- Running surface for the two lip seals at each end of a conveyor drum. It stands still on the shaft while the seals turn round it at 67 rpm.
- Shaft seat: 33.04 mm, reached over a 32.8 mm collar. Nothing else seals between shaft and sleeve.
- Datum: the sleeve's inner end, which stops against a bearing's inner ring or a shaft shoulder.
- Seals: for a 42 mm shaft, both within 0.9 to 16.5 mm from the datum, end float included. They are pushed on from outside after the sleeve is in place.
- A cap turns round the outer end: bore 43 mm, its floor never nearer than 20.9 mm to the datum.
- Oil on one side, grease and some hosing water on the other.
- 15,000 hours to overhaul, when it may be renewed.
- 6,000 a year.

Seal lips wear a track, so they run on a ring that can be replaced and the shaft is kept. The ring is turned from 420, a stainless steel that hardens; at 52 HRC it resists both wear and wash water. Bore and track are ground after hardening.

- **Bore:** 33 mm on a 33.04 mm seat. This grip holds the sleeve and stops oil creeping beneath it. If the sleeve took all the stretch, the stress would be 0.04 / 33 x 210,000 = 255 MPa, which hardened 420 carries.
- **Track:** 42 mm over the first 16.5 mm from the inner end, just as far as the seals ever reach; their lips run inside that.
- **Lead-in:** the last 3.5 mm taper to the usual 38.5 mm, so that the lips slide up. A 2 mm taper to 40.6 mm would be 2.1 mm too large at the end: free lips for a 42 mm shaft are 1 to 2 mm smaller than the shaft, so they could catch there and fold or be cut.
- **Length:** 20 mm stays 0.9 mm clear of the turning cap.

The wall is 4.5 mm, falling to 2.75 mm at the outer end, and both edges of the bore have 0.3 mm chamfers.

The model, in CadQuery:

```python
"""Seal sleeve. z runs inward from the outer end, where the lead-in is; the datum, the inner end, is at z = 20."""

import cadquery as cq

EDGE = 0.3  # broken edges


class Ring:
    def __init__(self, bore, d, width):
        self.bore = bore
        self.d = d
        self.width = width


SEAL = Ring(42, 55, 7)  # DIN 3760 AS
LEAD_L = 3.5
LEAD = 3.5  # on the diameter; free lips are up to 2 mm smaller than the shaft
SLEEVE = Ring(33, SEAL.bore, 20)  # the seals go on after it, over its lead-in
SLEEVE_OUTSIDE = [(SLEEVE.d - LEAD, 0), (SLEEVE.d, LEAD_L), (SLEEVE.d, SLEEVE.width)]


def section(points):
    """Half a section, from (diameter, z) corners, to be revolved about z."""
    return cq.Workplane("XZ").polyline([(d / 2, z) for d, z in points]).close()


sleeve = (
    section([*SLEEVE_OUTSIDE, (SLEEVE.bore, SLEEVE.width), (SLEEVE.bore, 0)])
    .revolve(360, (0, 0, 0), (0, 1, 0))
    .edges("%CIRCLE")
    .edges(cq.selectors.RadiusNthSelector(0))
    .chamfer(EDGE)
)

result = sleeve
```
